Inside a mobile robot's enclosure, small control units sit on two shelves, one each side of a frame. Datum: X along the shelf, Y out from its seat, Z up from its top face. It bolts to two uprights by M6 nuts at X ±200, 26 and 76 below the top. One shelf carries a safety controller on four M4, 144 x 70 apart about X −110, Y 58.5. It also carries a circuit board on six M3: four at 110 x 70 and two at 0 x 40, about X 110, Y 58.5. The other carries a router on four M4, 124 x 60 about X −110, Y 58.5. The units weigh little, but a fitter may lean on the edge with 200 N. 300 shelves a year.

One pattern can serve both sides if it has the holes of both, so I cut eight M4 and six M3 places in every shelf and fit only the nuts that are used. Sheet is too thin for good threads, so these are 5.4 and 4.2 mm holes for clinch nuts, and the units can be unscrewed from above.

The shelf is 5052-H32, 4 mm thick and 440 long, laser cut and bent twice. That alloy takes the bends, with 6 mm inside radius, without cracking. The rear flange hangs 90 down to take both rows of screws in 7 mm holes. The top reaches 122 out, past the controller's screws at 93.5. A lip 22 deep stiffens the front edge and gives the fitter a blunt one to lean on.

200 N at 120 mm is 24 N m. If the fitter leans in the middle, two strips 60 wide at the uprights share it. At the upper screws the holes leave 53 of each, 283 mm³ in all, so that is 85 MPa, and this alloy yields at about 190.

At one end of the shelf, one strip takes nearly all of it, and that sets the thickness. In a 3 mm sheet the strip has 79.5 mm³ and sees 302 MPa, about 60% over yield, so the shelf can stay bent when someone leans there. At 4 mm it has 141 mm³ and sees 170 MPa. Some 5052-H32 is sold with a yield of 160 or less, so I buy the sheet with a mill certificate of at least 180.

The 4 mm sheet leaves the units' M4 x 8 screws 1 mm less thread in their nuts than a 3 mm one, so I ask their designer for M4 x 10.

The part in CadQuery (millimetres):

```python
"""Shelf. Here X runs out from the seat, Y up from the top face and Z along the shelf: the brief's Y, Z and X."""

import cadquery as cq

CLINCH = {3: (4.2, 6.3, 1.5), 4: (5.4, 7.9, 2)}  # self-clinching nuts: hole, body, height
RIVET_NUT_HIGH = 1.5
POST_X = 200
TUBE = (40, 3)
UPRIGHT_Y = 140
SHELF, SHELF_T, SHELF_DROP, SHELF_SCREWS = (440, 120), 4, (90, 22), (26, 76)  # M6 at 50 pitch
INTERFACE_BOARD = (120, 80)
INTERFACE_HOLES = (110, 70)
INTERFACE_AT = (110, 220)
UNITS = {
    "Safety controller": {"screws": (144, 70), "at": (-110, 220)},
    "Router": {"screws": (124, 60), "at": (110, -220)},
}


def corners_of(dx, dy, x=0, y=0):
    return sorted({(x + i * dx / 2, y + j * dy / 2) for i in (-1, 1) for j in (-1, 1)})


SIDES = (1, -1)  # right, left
BEND = 6  # bends 6 inside
BEND_OUT = BEND + SHELF_T
SHELF_OUT = SHELF[1] + SHELF_T / 2

SHELF_Y = UPRIGHT_Y + TUBE[0] / 2 + RIVET_NUT_HIGH
SHELF_BOLTS = [(side * POST_X, drop) for side in SIDES for drop in SHELF_SCREWS]
INTERFACE_SCREWS = corners_of(*INTERFACE_HOLES) + corners_of(0, INTERFACE_BOARD[1] / 2)
INTERFACE_POSTS = [(INTERFACE_AT[0] + x, INTERFACE_AT[1] + y) for x, y in INTERFACE_SCREWS]
UNIT_SCREWS = [spot for u in UNITS.values() for spot in corners_of(*u["screws"], *u["at"])]
SHELF_THREADS = {4: [(x, y) if y > 0 else (-x, -y) for x, y in UNIT_SCREWS], 3: INTERFACE_POSTS}

shelf = (
    cq.Workplane("XY", origin=(0, 0, -SHELF[0] / 2))
    .moveTo(0, -SHELF_DROP[0])
    .lineTo(0, -BEND_OUT)
    .tangentArcPoint((BEND_OUT, 0), relative=False)
    .lineTo(SHELF_OUT - BEND_OUT, 0)
    .tangentArcPoint((SHELF_OUT, -BEND_OUT), relative=False)
    .lineTo(SHELF_OUT, -SHELF_DROP[1])
    .lineTo(SHELF_OUT - SHELF_T, -SHELF_DROP[1])
    .lineTo(SHELF_OUT - SHELF_T, -BEND_OUT)
    .tangentArcPoint((SHELF_OUT - BEND_OUT, -SHELF_T), relative=False)
    .lineTo(BEND_OUT, -SHELF_T)
    .tangentArcPoint((SHELF_T, -BEND_OUT), relative=False)
    .lineTo(SHELF_T, -SHELF_DROP[0])
    .close()
    .extrude(SHELF[0])
)

shelf = shelf.cut(
    cq.Workplane("YZ")
    .pushPoints([(-drop, x) for x, drop in SHELF_BOLTS])
    .circle(7 / 2)
    .extrude(SHELF_T)
)

for m, spots in SHELF_THREADS.items():
    shelf = shelf.cut(
        cq.Workplane("XZ")
        .pushPoints([(y - SHELF_Y, x) for x, y in spots])
        .circle(CLINCH[m][0] / 2)
        .extrude(SHELF_T)
    )

result = shelf
```
